- Links shoulder axis J2 to elbow axis J3 of a 1 kg table robot; indoors; 300 a year.
- Datum: J2 axis; −x forward, +y drive side, +z toward parallel J3 at z 217.
- J2: adapter rim Ø108 (y 55 to 63), spigot Ø86, eight M4 on Ø98; opposite, sliding Ø85 bearing (y −61.5 to −71.5), through whose seat a Ø80 motor enters.
- J3: reducer body Ø63, eight M4 on Ø71, face y 70; journal Ø54, six M4 on Ø63, face y −70. The elbow between is 102 wide; its tail sweeps 97 mm radius.
- J3 motor: Ø53, belt centres 148.5, plate face y 75, two M4 51 apart.
- Stops: Ø10 pin 34.5 from J3 toward that motor, 4.5 kN; J2 screw M8 (y 49.5, radius 62.5, 34° forward of z) and contact block (y −57.5, radius 69.5, 94° rearward), 5 kN.
- Cable bundles, 8 and 7 mm, run inside.
- Shoulder round the drum: cheeks from y ±73 outward, rounded to 60 radius about J2, with a boss in to y 65; deck 71 below J2.
- Also carried: two fork covers (y ±87, five M3 each), three cable brackets (two M3 each), an M4 earth screw, and an M5 stop buffer on the knee.

The elbow's sweep decides the shape. A drum of 53.5 mm radius houses the J2 motor, and a barrel of 38 mm radius houses the J3 motor. In a straight arm, drum to barrel takes 53.5 + 38 mm, barrel to fork floor 39 and the sweep 97: 227.5 mm, with 217 available. So I set the barrel behind the line as a knee. A neck joins it to the drum, and a fork rises from it to J3.

The fork is 120 mm wide inside, and bosses narrow it to 105 at J3, which leaves the elbow 1.5 mm a side. Drum and neck have 5 mm walls and are hollow, so the cables run through them to the knee and up a pocket in the cheek. Pockets leave 7 mm webs in the cheeks.

A hollow dog-leg with a fork suits sand casting in A356 with cores. The bearing, adapter, reducer and journal seats are then bored from the two sides. The mould and its cores are printed in sand, because a pattern and core boxes would need about 1.5° of draft, added as metal. On the bosses that takes up to 1.2 mm of the elbow's 1.5. On the drum's ends it takes up to 1.4 mm of the 1.5 to the cheek at y −73, and 1.6 of the 2 to the boss at y 65. Printed sand isn't drawn off anything, so the walls stay straight, and the lugs inside need no loose pieces. Each mould costs more than one rammed on a pattern, but there are no pattern and core boxes to buy.

A casting of this size can still be about a millimetre out. So the bosses' inner faces are milled to 105 mm apart and the cover faces to 174, and the drum's ends are faced to y −71.5 and 63. The print file adds 2 mm of stock on these faces and in the bores.

CAD program (build123d, mm):

```python
"""Upper arm, finished. It is cast in printed sand, so its walls need no draft."""

import math
from collections import namedtuple
from functools import cache
from build123d import *

ARM_LENGTH = 217  # J2 to J3
ARM_LEAN = 30
CAST_FILLET = 2.2
DRUM_R, DRUM_NEAR = 53.5, 71.5
COLLAR_R, COLLAR_START, COLLAR_END = 61.5, 46, 63
KNEE_DROP, KNEE_ANGLE, KNEE_R, FORK_R = 148.5, 24.5, 38, 48
FORK = [(0, 0, FORK_R, -250), (0, -KNEE_DROP, KNEE_R, 730)]
FORK_BOSS, FORK_INSIDE, FORK_FACE = 52.5, 60, 87
NECK_HALF_WIDTH = 58
FORK_GAP = (KNEE_R + 1, FORK_INSIDE, (34, 50))  # radius over the knee, half width, rise and radius of its corners
HAUNCH, HAUNCH_BLEND, GROOVE_START = [(-14, 50), (3, 60), (18.5, 83), (16.5, 104)], 25, -75  # the neck's front sweeps up into both cheeks
ELBOW_FACE = 51
ELBOW_BOSS_R = 43
COVER_SEAT = 3.2
GASKET_GAP = 1
DOWN = (Align.CENTER, Align.CENTER, Align.MAX)


def far(y):
    """A face at that y which looks toward the drive side."""
    return Pos(0, y, 0) * Rot(-90, 0, 180)


def near(y):
    """A face at -y which looks toward the cable side."""
    return Pos(0, -y, 0) * Rot(90, 0, 0)


def back(x, z=0):
    """A face at that x which looks backward."""
    return Location(Plane.YZ.offset(x)) * Pos(0, z)


def front(x, z=0):
    """A face at that x which looks forward."""
    return back(x, z) * Rot(0, 180, 0)


AT_FORK = Pos(0, 0, ARM_LENGTH) * Rot(0, -KNEE_ANGLE, 0)
AT_KNEE = AT_FORK * Pos(0, 0, -KNEE_DROP)
NECK_LENGTH = AT_KNEE.position.length
AT_NECK = Rot(0, math.degrees(math.atan2(AT_KNEE.position.X, AT_KNEE.position.Z)), 0)


def outline(corners, inset=0):
    """A face bounded by corner arcs and the flanks tangent to them: straight (0), bulging (+) or hollow (-)."""
    flanks = []
    for (x0, y0, r0, flank), (x1, y1, r1, _) in zip(corners, corners[1:] + corners[:1]):
        a, b = Vector(x0, y0), Vector(x1, y1)
        span, along = (b - a).length, (b - a).normalized()
        out = Vector(along.Y, -along.X)
        if flank:
            p, q = flank - r0, flank - r1
            foot = (p * p - q * q + span * span) / (2 * span)
            centre = a + along * foot - out * math.copysign(math.sqrt(p * p - foot * foot), flank)
            first, last = (a - centre) / p, (b - centre) / q
            flanks.append(Edge.make_three_point_arc(*(centre + way * (flank - inset) for way in (first, (first + last).normalized(), last))))
        else:
            way = along * ((r0 - r1) / span) + out * math.sqrt(1 - ((r0 - r1) / span) ** 2)
            flanks.append(Edge.make_line(a + way * (r0 - inset), b + way * (r1 - inset)))
    return Face(Wire([edge for a, b in zip(flanks, flanks[1:] + flanks[:1]) for edge in (a, Edge.make_tangent_arc(a @ 1, a % 1, b @ 0))]))


def circle(diameter, count, start=0):
    """The points of a bolt circle."""
    return [(diameter / 2 * math.cos(t), diameter / 2 * math.sin(t)) for t in (math.radians(start + 360 * k / count) for k in range(count))]


def on_rim(face, spots, inset=4):
    """Screw places just inside an outline, x pointing outward. A spot is an edge's number and a share of its length."""
    edges = face.edges()
    ways = [(edges[k] @ share, (edges[k] % share).cross(Vector(0, 0, 1))) for k, share in spots]
    return [Location(Plane(point - out * inset, out, (0, 0, 1))) for point, out in ways]


def points_of(places, hand=1):
    return [(hand * p.position.X, p.position.Y) for p in places]


Servo = namedtuple("Servo", "side corner pilot bolt_circle flange shaft shaft_length key end_thread stator brake encoder_d")
SERVO_200 = Servo(60, 80, 50, 70, 8, 14, 30, 5, 5, 50, 27, 48)
Cup = namedtuple("Cup", "outside flange bolt_circle screw body nose hub hub_circle hub_thread pitch recess seal")
CUP_17 = Cup(79, 8, 71, 4, 63, 29, 38, 27, 5, 43, 48, 53)
Bearing = namedtuple("Bearing", "bore outside width")
BEARING_6813 = Bearing(65, 85, 10)
BEARING_6808 = Bearing(40, 52, 7)
BEARING_PRESS, BEARING_SLIP, BEARING_FLOAT = 0.02, 0.01, 0.5  # one ring of an idle bearing is tight, and the other floats
Journal = namedtuple("Journal", "bearing flange bolt_circle pilot pilot_length reach bore oversize end_play")
JOURNAL_SMALL = Journal(BEARING_6808, 72, 63, 54, 8, 26, 34, -BEARING_SLIP, BEARING_FLOAT)
JOURNAL_FLANGE = 4
CAP_PLATE = 4
ADAPTER_D, ADAPTER_RIM, ADAPTER_BODY, ADAPTER_THICK = 108, 8, 86, 14
THIN_SHEET = 1.52
THICK_SHEET = 4.76
BRACKET_WIDTH = 20
POCKET_RIM = 7.5
FORK_FLOOR = 67
FORK_SEAT = 70
KNEE_PAD = 75
LUG_THICK = 9
KNEE_LUGS = FORK_SEAT - LUG_THICK  # inside this, the knee's barrel is plain
SPOT_FACE = 14
SPOT_STOCK = 1.5
AT_J2_MOTOR = AT_NECK * far(COLLAR_END - ADAPTER_THICK) * Rot(0, 0, 90)
AT_J3 = AT_FORK * far(FORK_SEAT)
AT_J3_MOTOR = AT_KNEE * far(KNEE_PAD) * Rot(0, 0, 90)
AT_J3_JOURNAL = AT_FORK * near(FORK_SEAT)
LIMITS = {1: (-160, 160), 2: (-120, 60), 3: (-60, 180), 4: (-180, 180), 5: (-110, 110), 6: (-360, 360)}
OVERRUN = {1: (2, 2), 2: (3, 3), 3: (1, 3), 5: (3, 3)}  # J3's lower pad begins early, so that its stroke ends before the forearm reaches the drum
STOPS = {axis: (LIMITS[axis][0] - below, LIMITS[axis][1] + above) for axis, (below, above) in OVERRUN.items()}
STOP_HEAD = 8
J2_SLEEVE = 17
AT_J2_STOP = Rot(0, -34, 0) * Pos(0, 49.5, COLLAR_R + 1)
STRIKE = 180 + STOPS[2][0] + AT_J2_STOP.orientation.Y  # the J2 stop screw and the contact block meet their cushions so many degrees short of the bottom
Cushion = namedtuple("Cushion", "at width height rebate", defaults=[(0, 0)])
DOG_REACH = 69.5
REAR_CUSHION = Cushion(Rot(0, 0, 180) * Pos(0, 57.5, 0), 16, 16)
AT_DOG = Rot(0, 180 - STRIKE - STOPS[2][1], 0) * Pos(0, REAR_CUSHION.at.position.Y, DOG_REACH)
AT_BUFFER = Pos(AT_KNEE.position) * Rot(0, 180 - ARM_LEAN, 0) * Pos(6, -74, KNEE_R + 2)  # keeps the knee off the shoulder while the rear cushion is out
BUFFER_D = 20
BUFFER_THREAD = 5
BUFFER_STUD = 8
STOP_PIN, STOP_PIN_HOLE = (10, 30), 9.97  # reamed under size, for the press
TRACK_R = 34.5
AT_J3_STOP = AT_J3_JOURNAL * Pos(0, -TRACK_R)
Bolts = namedtuple("Bolts", "at points size length grip washers shallow", defaults=[(), False])
PITCH = {2.5: 0.45, 3: 0.5, 4: 0.7, 5: 0.8, 6: 1, 8: 1.25, 10: 0.75, 16: 1.5}
Washer = namedtuple("Washer", "name bore outside thick")
WASHER_M4 = Washer("Washer M4", 4.3, 9, 0.8)
SPRING_M4 = Washer("Spring washer M4", 4.1, 7.6, 0.9)
FORK_SPOTS = on_rim(outline(FORK), [(0, 0.11), (0, 0.83), (1, 0.5), (2, 0.25), (2, 0.86)])
BRACKET_HOLES = [(0, -5), (0, 5)]


def cover_bolts(at, spots, hand=1):
    return Bolts(at, points_of(spots, hand), 3, 10, COVER_SEAT + GASKET_GAP)


def bracket_bolts(at):
    return Bolts(at, BRACKET_HOLES, 3, 6, THIN_SHEET)


def on_washers(bolts, *washers):
    return bolts._replace(grip=bolts.grip + sum(washer.thick for washer in washers), washers=washers)


def plate_bolts(at, points, length=12):
    return on_washers(Bolts(at, points, 4, length, THICK_SHEET), WASHER_M4)


def earth_bolts(at, *points):
    """A ring terminal lies in contact grease on a bare pad, under a plain washer and a spring washer."""
    return on_washers(Bolts(at, list(points), 4, 10, 0), WASHER_M4, SPRING_M4)


J2_ADAPTER = Bolts(AT_J2_MOTOR * Pos(0, 0, ADAPTER_THICK - ADAPTER_RIM), circle(98, 8), 4, 12, 3.5)
J3_FLANGE = Bolts(AT_J3, circle(CUP_17.bolt_circle, 8), 4, 20, CUP_17.flange + CAP_PLATE)
J3_PLATE = plate_bolts(AT_J3_MOTOR, [(0, -25.5), (0, 25.5)])
J3_JOURNAL = Bolts(AT_J3_JOURNAL, circle(JOURNAL_SMALL.bolt_circle, 6), 4, 12, JOURNAL_FLANGE)
ARM_EARTH = earth_bolts(AT_FORK * near(FORK_SEAT), (-14, -108))
FORK_COVERS = [cover_bolts(AT_FORK * side(FORK_FACE), FORK_SPOTS, hand) for side, hand in ((near, 1), (far, -1))]
KNEE_BRACKET = bracket_bolts(AT_NECK * near(FORK_SEAT) * Pos(19, NECK_LENGTH - 6) * Rot(0, 0, 180))
FORK_BRACKET, LEAD_BRACKET = (bracket_bolts(AT_FORK * near(FORK_SEAT) * Pos(x, -76)) for x in (-16, 14))
J2_STOP = Bolts(AT_J2_STOP, [(0, 0)], STOP_HEAD, 12, 0, shallow=True)
BUFFER = Bolts(AT_BUFFER, [(0, 0)], BUFFER_THREAD, BUFFER_STUD + 6, 0)
Seat = namedtuple("Seat", "at diameter depth fit", defaults=[False])
LEAD_IN = 0.5


def spot_faces(bolts, diameter=SPOT_FACE):
    return [Seat(bolts.at * Pos(x, y, SPOT_STOCK), diameter, SPOT_STOCK) for x, y in bolts.points]


def bearing_seats(at, bearing, shoulder, wall, oversize=-BEARING_PRESS, end_play=0):
    depth = bearing.width + end_play
    return [Seat(at, bearing.outside + oversize, depth, True), Seat(at * Pos(0, 0, -depth), shoulder, wall)]


ARM_SEATS = [Seat(far(COLLAR_END), ADAPTER_D + 0.5, ADAPTER_RIM), Seat(J2_ADAPTER.at, ADAPTER_BODY, 14, True),
             *bearing_seats(near(DRUM_NEAR), BEARING_6813, SERVO_200.corner + 2, 5, BEARING_SLIP, BEARING_FLOAT),
             Seat(AT_FORK * far(FORK_FACE), CUP_17.outside + 3, FORK_FACE - FORK_SEAT), Seat(AT_J3, CUP_17.body, 19, True),
             Seat(AT_J3_JOURNAL * Pos(0, 0, 2), JOURNAL_SMALL.flange + 8, 2), Seat(AT_J3_JOURNAL, JOURNAL_SMALL.pilot, 19, True)]
KNEE_SEATS = [Seat(J3_PLATE.at * Pos(0, y, FORK_FACE - KNEE_PAD), 26, FORK_FACE - KNEE_PAD) for y in (-20, 20)]
ARM_THREADS = [J2_ADAPTER, J3_FLANGE, J3_PLATE, J3_JOURNAL, KNEE_BRACKET, FORK_BRACKET, LEAD_BRACKET, ARM_EARTH, *FORK_COVERS, J2_STOP, BUFFER]
Mark = namedtuple("Mark", "at length depth")
MARK_WIDTH = 1.6


def rim_mark(at, radius, depth):
    """A notch 1 mm into a rim, on its -x side."""
    return Mark(at * Pos(-radius - 4, 0), 10, depth)


J3_MARKS = Mark(front(-FORK_R, ARM_LENGTH) * Pos(-FORK_BOSS - 3, 0), 9, 3.8), rim_mark(far(ELBOW_FACE) * Rot(0, 0, 180), ELBOW_BOSS_R, 5)


def turned(profile):
    """A solid of revolution about z from (radius, height) points; a third number rounds that corner."""
    with BuildPart() as body:
        with BuildSketch(Plane.XZ) as section:
            Polygon(*[point[:2] for point in profile], align=None)
            for radius, height, rounding in (point for point in profile if len(point) == 3):
                fillet(section.vertices().sort_by_distance((radius, height))[0], rounding)
        revolve(axis=Axis.Z)
    return body.part


def post(place, diameter, length, mode=Mode.ADD):
    """Adds a cylinder that starts at a face and runs into the piece behind it."""
    with Locations(place):
        Cylinder(diameter / 2, length, align=DOWN, mode=mode)


def pip():
    """A cast mark beside a joint."""
    return turned([(0, -1), (4.5, -1), (2, 2, 3.5), (0, 2)])


def cast_boss(diameter, depth):
    return turned([(0, -depth), (diameter / 2 + 1, -depth), (diameter / 2, 0), (0, 0)])


def gap_section(radius, half_width, corner):
    with BuildSketch(mode=Mode.PRIVATE) as section:
        with BuildLine():
            flare = ThreePointArc((-half_width, radius + corner[0]), (0, radius), (half_width, radius + corner[0]))
            Polyline(flare @ 1, (half_width, 230), (-half_width, 230), flare @ 0)
        make_face()
        fillet(section.vertices().group_by(Axis.Y)[0], corner[1])
    return section.sketch


def saddle(radius, half_width, corner, sweep):
    """The gap of a fork: a U turned about the barrel that joins its cheeks, to both sides of z."""
    with BuildPart() as gap:
        with BuildSketch(Plane.YZ.rotated((0, -sweep / 2, 0))):
            add(gap_section(radius, half_width, corner))
        revolve(axis=Axis.Y, revolution_arc=sweep)
    return gap.part


def neck_outline(inset=0):
    return AT_NECK * near(0) * outline([(0, NECK_LENGTH + 1, KNEE_R - 3, -70), (0, 0, DRUM_R - 1, -200)], inset)


def haunches():
    """The blend of the neck's front into the fork; the fork's gap runs on through it as a groove."""
    with BuildPart() as blend:
        with BuildSketch(Plane.XZ):
            with BuildLine():
                FilletPolyline(*HAUNCH, radius=HAUNCH_BLEND)
                Polyline(HAUNCH[-1], (KNEE_R, 2 * KNEE_R), (0, KNEE_R), HAUNCH[0])
            make_face()
        extrude(amount=NECK_HALF_WIDTH - 2, both=True)
        fillet(blend.faces().filter_by(Plane.XZ).edges(), 3)
        extrude(AT_KNEE * Rot(0, KNEE_ANGLE + GROOVE_START, 0) * back(0) * gap_section(*FORK_GAP), NECK_LENGTH, both=True, mode=Mode.SUBTRACT)
    return blend.part


@cache
def upper_arm_skin():
    with BuildPart() as fork:
        extrude(AT_FORK * near(0) * outline(FORK), FORK_FACE, both=True)
        add(AT_KNEE * saddle(*FORK_GAP, 200), mode=Mode.SUBTRACT)
        fillet([e for e in fork.edges(Select.NEW) if e.geom_type != GeomType.LINE], 3)
        for side in (far, near):
            add(AT_FORK * side(0) * turned([(0, FORK_BOSS), (FORK_R - 3, FORK_BOSS), (FORK_R - 0.5, FORK_INSIDE + 4), (0, FORK_INSIDE + 4)]))
    with BuildPart() as neck:
        extrude(neck_outline(), NECK_HALF_WIDTH, both=True)
        fillet(neck.edges().filter_by(GeomType.CIRCLE), 8)
        add(fork.part)
        fillet(neck.edges(Select.NEW), 5)
    with BuildPart() as arm:
        with BuildSketch() as drum:
            Polygon((0, -DRUM_NEAR), (DRUM_R, -DRUM_NEAR), (DRUM_R, COLLAR_START - 3), (COLLAR_R, COLLAR_START), (COLLAR_R, COLLAR_END), (0, COLLAR_END), align=None)
            fillet(drum.vertices().filter_by(lambda v: 0 < v.Y < COLLAR_END), 3)
        revolve(axis=Axis.Y)
        add(neck.part)
        fillet(arm.edges(Select.NEW), 2)
        add(haunches())
        with BuildSketch(Plane(AT_DOG)):
            RectangleRounded(J2_SLEEVE, REAR_CUSHION.width, 1.5)
        extrude(amount=DRUM_R - 3 - DOG_REACH)
        for pad, diameter, depth in ((AT_J2_STOP, J2_SLEEVE, 11), (AT_BUFFER, BUFFER_D, 7)):
            add(pad * cast_boss(diameter, depth))
        add(Pos(0, COLLAR_END - 5, 0) * front(-COLLAR_R) * pip())
        add(Pos(0, FORK_INSIDE + 7, 0) * front(-FORK_R, ARM_LENGTH) * pip())
    return arm.part


def thread_depth(bolts):
    return round(bolts.length - bolts.grip + (2 if bolts.size == STOP_HEAD else 1), 1)


def drill_depth(bolts):
    return thread_depth(bolts) + (2 if bolts.shallow else 3) * PITCH[bolts.size]


def tap(*joints):
    """Cuts the threads of these joints, with the drill's run-out under them."""
    cutters = []
    for bolts in joints:
        major, minor = bolts.size / 2, (bolts.size - PITCH[bolts.size]) / 2
        thread, drilled = -thread_depth(bolts), -drill_depth(bolts)
        hole = turned([(0, 0.3), (0, drilled - 0.36 * minor), (minor, drilled), (minor, thread), (major, thread), (major, 0.3)])
        cutters += [bolts.at * Pos(x, y) * hole for x, y in bolts.points]
    add(cutters, mode=Mode.SUBTRACT)


def bore(*seats):
    for seat in seats:
        r = seat.diameter / 2
        mouth = [(r, -LEAD_IN), (r + LEAD_IN, 0)] if seat.fit else [(r, 0)]
        add(seat.at * turned([(0, 0), (0, -seat.depth), (r, -seat.depth), *mouth]), mode=Mode.SUBTRACT)


def zero_mark(*marks):
    for mark in marks:
        with BuildSketch(Plane(mark.at)) as groove:
            SlotOverall(mark.length, MARK_WIDTH)
        extrude(groove.sketch, amount=-mark.depth, mode=Mode.SUBTRACT)


def rounded_pocket(mouth, depth):
    """The room of a cast pocket, with a fillet round its floor."""
    with BuildPart() as pocket:
        extrude(mouth, depth)
        floor = pocket.faces().filter_by(Plane(mouth.face())).sort_by_distance(mouth)[-1]
        fillet(floor.edges(), CAST_FILLET)
    return pocket.part


def screw_pads(bolts, width, angle=0, height=3):
    """Leaves a pad under each screw in the room that is being built, to be spot-faced."""
    with BuildSketch(Plane(bolts.at).offset(SPOT_STOCK)) as pads:
        with Locations(*bolts.points):
            SlotOverall(SPOT_FACE - 2, width, rotation=angle)
    extrude(pads.sketch, amount=-SPOT_STOCK - height, mode=Mode.SUBTRACT)


def bracket_lug(bolts, reach):
    """Leaves a lug on the wall of the room that is being built; it ends that far past a bracket's screws."""
    with BuildSketch(Plane(bolts.at)) as lug:
        with Locations((reach, 0)):
            RectangleRounded(34, BRACKET_WIDTH + 2, 3, align=(Align.MAX, Align.CENTER))
    extrude(lug.sketch, amount=-LUG_THICK, mode=Mode.SUBTRACT)


def knee_pads():
    """The two pads under the J3 motor plate."""
    with BuildSketch(Plane(J3_PLATE.at).offset(SPOT_STOCK)) as pads:
        with Locations(*[(x, y + math.copysign(6, y)) for x, y in J3_PLATE.points]):
            RectangleRounded(15, 20, 3)
    return pads.sketch


@cache
def upper_arm_room():
    with BuildPart() as room:
        extrude(neck_outline(5), NECK_HALF_WIDTH - 5, both=True)
        fillet(room.edges().filter_by(GeomType.CIRCLE), 4)
        post(far(COLLAR_END), ADAPTER_D + 4, COLLAR_END - COLLAR_START + 4, Mode.SUBTRACT)
        post(far(COLLAR_START - 4), 2 * DRUM_R - 10, COLLAR_START + DRUM_NEAR - 18)
        post(AT_KNEE * far(FORK_SEAT), 2 * KNEE_R - 12, 2 * FORK_SEAT)
        for side in (1, -1):
            add(rounded_pocket(AT_FORK * near(side * FORK_FACE) * outline(FORK, POCKET_RIM), side * (FORK_FLOOR - FORK_FACE)))
        post(AT_FORK * far(FORK_SEAT + 2), 2 * FORK_R - 8, 2 * FORK_SEAT + 4, Mode.SUBTRACT)
        with BuildSketch(Plane(FORK_BRACKET.at)):  # a rib under the two brackets
            Rectangle(3 * FORK_R, BRACKET_WIDTH + 4)
        extrude(amount=-4, mode=Mode.SUBTRACT)
        bracket_lug(KNEE_BRACKET, 5)
        screw_pads(ARM_EARTH, 10, 90)
        extrude(knee_pads(), KNEE_LUGS - KNEE_PAD - SPOT_STOCK, mode=Mode.SUBTRACT)
    return room.part


with BuildPart() as arm:
    add(upper_arm_skin())
    add(upper_arm_room(), mode=Mode.SUBTRACT)
    bore(*ARM_SEATS, *KNEE_SEATS, *spot_faces(ARM_EARTH))
    tap(*ARM_THREADS)
    post(AT_J3_STOP, STOP_PIN_HOLE, STOP_PIN[1], Mode.SUBTRACT)
    zero_mark(J3_MARKS[0])

result = arm.part
```
